- Carries the petrol tank of a spraying helicopter between its two side plates.
- Datum: the middle of the tank's underside.
- Tank: 64 mm wide, 176 mm long, 85 mm high, 0.75 kg full. Two straps, 20 mm wide and 1.2 mm thick, hold it down, 46 mm ahead of the datum and 46 mm behind.
- Side plates: inner faces 84 mm apart. M3 screws come through them from outside, 70 mm ahead and 70 mm behind, 12 mm below the datum. Nobody can hold a nut inside once the plates are on.
- The engine's fan housing lies 21.5 mm below the datum.
- Landings at 3 g; engine vibration; petrol spills.
- 200 a year.

The tank is light: at 3 g it presses with 22 N. A folded channel is enough, cut by laser from 1.5 mm 5052-H32, which takes a bend at an inner radius of one thickness.

The channel is 84 mm over its flanges and fits between the plates. It is 180 mm long, 2 mm more than the tank at each end. Its floor lies 1 mm below the datum, to make room for a drip tray under the tank. The flanges reach 19 mm below the datum. That leaves 7 mm of sheet below each screw's axis and stays 2.5 mm clear of the fan housing.

Each flange has two 4.2 mm holes for M3 clinch nuts, so the screws are driven from outside with nothing to hold.

Four slots, 24 × 3 mm, leave each strap 2 mm outside the drip tray's walls, so the straps pull almost straight down on the tank. Right at the tank's sides, the drip tray would cover them. They end 2.5 mm from the bends; folding may pull their edges a little, which a strap doesn't mind. A 140 × 30 mm opening in the floor saves weight; the drip tray covers it and rests, with the tank, on the strips beside it.

The drip tray is there for petrol spills. Without it they would run through the opening and the slots onto the fan housing, whose air blows over the hot cylinder, and onto the spark plug's cap, 84 mm below the datum. It is folded from 1 mm 5052-H32, 69 × 186 mm outside, with walls 10 mm high, their top edges rounded for the straps. Its corners are welded tight, and it is bonded to the floor with petrol-proof epoxy. Petrol has 1.5 mm beside the tank, 3 mm behind it and 5 mm ahead of it to run to the drain, a 6 mm tube welded into the drip tray's floor at the front. The channel's front edge is notched round the tube.

A petrol hose of 6 mm bore, 130 mm long, is clipped onto the drain and hangs straight down, 50 mm ahead of the plug's cap and farther from the exhaust. The canopy is closed there, 114 mm below the datum. Its designer is asked for a 12 mm hole, 89 mm ahead of the datum and 25 mm to the left, so that the hose lets out 20 mm under the canopy. The helicopter must not be fuelled without hose and hole.

The drip tray does not catch all that is spilt in filling: the filler's mouth lies 108 mm behind the datum, past the drip tray and over the fan's inlet. Wet straps can also carry a little over its walls. Fill only with the engine off and cold, wipe up spills and let the rest dry before starting.

CAD program (OpenSCAD, mm):

```openscad
// Fuel tray.

$fn = 96;
eps = 0.01;

FRAME_X = 42;
FUEL_TRAY = [136, 316, 374];  // rear end, front end, height of the tank's underside
TRAY_T = 1.5;
TRAY_FLANGE = 19;
TRAY_SCREW_IN = 20;
TRAY_SCREW_DOWN = 12;
STRAP_W = 20;
STRAP_IN = 44;
DRIP_TRAY = [69, -92, 94];  // width, rear end and front end from the datum
DRIP_T = 1;
DRIP_H = 10;
DRAIN = [-25, 89];
DRAIN_D = 6;
DRAIN_BORE = 4;
DRAIN_L = 16;
SIDES = [1, -1];

half = (FUEL_TRAY[1] - FUEL_TRAY[0]) / 2;

// A block section with its two upper corners rounded
module arch(half_width, bottom, top, r) {
    hull() {
        for (side = SIDES)
            translate([side * (half_width - r), top - r])
                circle(r);
        translate([-half_width, bottom])
            square([2 * half_width, top - r - bottom]);
    }
}

// A slot along y, centred, by its overall length
module slot(length, width) {
    hull()
        for (end = SIDES)
            translate([0, end * (length - width) / 2])
                circle(d = width);
}

module channel() {
    difference() {
        rotate([90, 0, 0])
            linear_extrude(2 * half, center = true)
                difference() {
                    arch(FRAME_X, -TRAY_FLANGE, -DRIP_T, 2 * TRAY_T);
                    arch(FRAME_X - TRAY_T, -TRAY_FLANGE - eps, -DRIP_T - TRAY_T, TRAY_T);
                }
        for (end = SIDES)
            translate([0, end * (half - TRAY_SCREW_IN), -TRAY_SCREW_DOWN])
                rotate([0, 90, 0])
                    cylinder(d = 4.2, h = 2 * FRAME_X + 2 * eps, center = true);  // for M3 clinch nuts
        translate([0, 0, -DRIP_T - TRAY_T - eps])
            linear_extrude(TRAY_T + 2 * eps) {
                for (x = SIDES, y = SIDES)
                    translate([x * (DRIP_TRAY[0] + 1) / 2, y * (half - STRAP_IN)])
                        slot(STRAP_W + 4, 3);
                slot(2 * half - 40, 30);
                translate(DRAIN)
                    circle(DRAIN_D / 2 + 0.5);  // notch for the drain
            }
    }
}

module drip_tray() {
    width = DRIP_TRAY[0];
    rear = DRIP_TRAY[1];
    front = DRIP_TRAY[2];
    difference() {
        translate([-width / 2, rear, -DRIP_T])
            cube([width, front - rear, DRIP_H]);
        translate([-width / 2 + DRIP_T, rear + DRIP_T, 0])
            cube([width - 2 * DRIP_T, front - rear - 2 * DRIP_T, DRIP_H]);
    }
}

// The drip tray is bonded on and drawn as one with the channel, its folds sharp
difference() {
    union() {
        channel();
        drip_tray();
        translate([DRAIN[0], DRAIN[1], -DRAIN_L])
            cylinder(d = DRAIN_D, h = DRAIN_L);
    }
    translate([DRAIN[0], DRAIN[1], -DRAIN_L - eps])
        cylinder(d = DRAIN_BORE, h = DRAIN_L + 2 * eps);
}
```
